A chair's mesh backrest is stretched over this frame, which hangs between two arm loops with no other support. Taking the column's axis and the seat board's underside as datum, each arm has M8 screws at 244 mm back and 143 mm up, and at 231 mm back and 218 mm up, which enter threaded bushes 14 mm across lying from 218 to 250 mm either side of the middle. The seat's top is at 66 mm, the back must be supported to at least 500 mm above that with a forward curve at the loins, a 667 N push rearward acts 516 mm up, and 20,000 frames are needed each year.

A mesh needs a stiff edge with no sharp corners, so the frame is one length of round tube, bent into an arch. It is S355, 22 mm across with a 1.8 mm wall, and its sides stand 458 mm apart on centre.

The push bends each side tube at the upper bush with 667 × 0.298 / 2 = 99 N m. The bushes pass right through the tube, in 14 mm holes. Even without counting the bush's own steel, the drilled section sees about 225 MPa, against a yield of 355.

From the foot, each side rises straight, swings 17 degrees forward, then bends through 34 degrees to lean 17 degrees back. Its foremost point is 271 mm above the board's underside, at the loins. The arch's top is about 610 mm above the seat.

The side bends have 100 mm radius and the upper corners 48 mm, over two diameters, so the tube bends without collapsing. The bushes are welded in before powder coating.

CAD program (FreeCAD, mm):

```python
"""Back hoop. x is forward and z up, from midway between the side tubes' feet: 244 mm behind the column's axis and 100 mm above the seat board's underside."""

from math import cos, radians, sin
import FreeCAD as App
import Part
from FreeCAD import Vector

BOSS_D = 14
BACK_Y = 229
FRAME_D = 22
FRAME_WALL = 1.8
BACK_FOOT, BACK_RISE, BACK_BEND, SWELL, LEAN = 61, 54, 100, 17, 17
BOW_H = 381
BOW_HALF = 14
BOW_STRAIGHT = 35
CORNER_R = 48
BACK_BOSSES = (43, 120)
BOW_R = CORNER_R + (BACK_Y - CORNER_R - BOW_STRAIGHT * cos(radians(BOW_HALF))) / sin(radians(BOW_HALF))
SHOULDER = BOW_H - BOW_R + (BOW_R - CORNER_R) * cos(radians(BOW_HALF)) - BOW_STRAIGHT * sin(radians(BOW_HALF))
ARM_Y = 257


def pegs(places, radius, side):
    """Cylinders across the chair, from its middle out to one side."""
    return [Part.makeCylinder(radius, ARM_Y, Vector(p.x, 0, p.z), Vector(0, side, 0)) for p in places]


def side_path(y=0):
    """A side tube's centre line: up, forward to the lumbar bend, then round to the lean of the upper back."""
    swell, lean = radians(SWELL), radians(LEAN)
    start = Vector(0, y, 0)
    foot = Vector(0, y, BACK_FOOT)
    bend = Vector(BACK_BEND * (1 - cos(swell)), 0, BACK_BEND * sin(swell))
    half_bend = Vector(BACK_BEND * (1 - cos(swell / 2)), 0, BACK_BEND * sin(swell / 2))
    rise = foot + bend
    lumbar = rise + Vector(BACK_RISE * sin(swell), 0, BACK_RISE * cos(swell))
    end = lumbar + Vector(BACK_BEND * (cos(lean) - cos(swell)), 0, BACK_BEND * (sin(swell) + sin(lean)))
    return [
        Part.LineSegment(start, foot).toShape(),
        Part.Arc(foot, foot + half_bend, rise).toShape(),
        Part.LineSegment(rise, lumbar).toShape(),
        Part.Arc(lumbar, lumbar + bend, end).toShape(),
    ]


def point_along(edges, distance):
    """The point at a distance along a run of edges."""
    for edge in edges:
        if distance <= edge.Length:
            return edge.valueAt(edge.getParameterByLength(distance))
        distance -= edge.Length
    raise ValueError("distance is beyond the end of the path")


SIDE = side_path()
HEAD = SIDE[-1].valueAt(SIDE[-1].LastParameter)
FRAME_BOSSES = [point_along(SIDE, s) for s in BACK_BOSSES]


def on_head(across, up):
    """A point in the upper back's plane."""
    lean = radians(LEAN)
    return HEAD + Vector(-up * sin(lean), across, up * cos(lean))


def bow_path():
    """The upper back's centre line, from one lumbar bend over the bow to the other."""
    half = radians(BOW_HALF)
    mid = radians((90 - BOW_HALF) / 2)
    corner_y = BACK_Y - CORNER_R
    foot, shoulder, corner, straight, bow = (
        (BACK_Y, 0),
        (BACK_Y, SHOULDER),
        (corner_y + CORNER_R * cos(mid), SHOULDER + CORNER_R * sin(mid)),
        (corner_y + CORNER_R * sin(half), SHOULDER + CORNER_R * cos(half)),
        (BOW_R * sin(half), BOW_H - BOW_R * (1 - cos(half))),
    )
    left = [on_head(y, z) for y, z in (foot, shoulder, corner, straight, bow)]
    right = [on_head(-y, z) for y, z in (foot, shoulder, corner, straight, bow)]
    return [
        Part.LineSegment(left[0], left[1]).toShape(),
        Part.Arc(left[1], left[2], left[3]).toShape(),
        Part.LineSegment(left[3], left[4]).toShape(),
        Part.Arc(left[4], on_head(0, BOW_H), right[4]).toShape(),
        Part.LineSegment(right[4], right[3]).toShape(),
        Part.Arc(right[3], right[2], right[1]).toShape(),
        Part.LineSegment(right[1], right[0]).toShape(),
    ]


def hoop_rod(d):
    path = Part.Wire(side_path(BACK_Y) + bow_path() + side_path(-BACK_Y)[::-1])
    profile = Part.Wire(Part.makeCircle(d / 2, Vector(0, BACK_Y, 0)))
    return path.makePipeShell([profile], True, False)


hoop = hoop_rod(FRAME_D).cut(hoop_rod(FRAME_D - 2 * FRAME_WALL))
for side in (1, -1):
    for peg in pegs(FRAME_BOSSES, BOSS_D / 2, side):
        hoop = hoop.cut(peg)

result = hoop
Part.show(result)
```
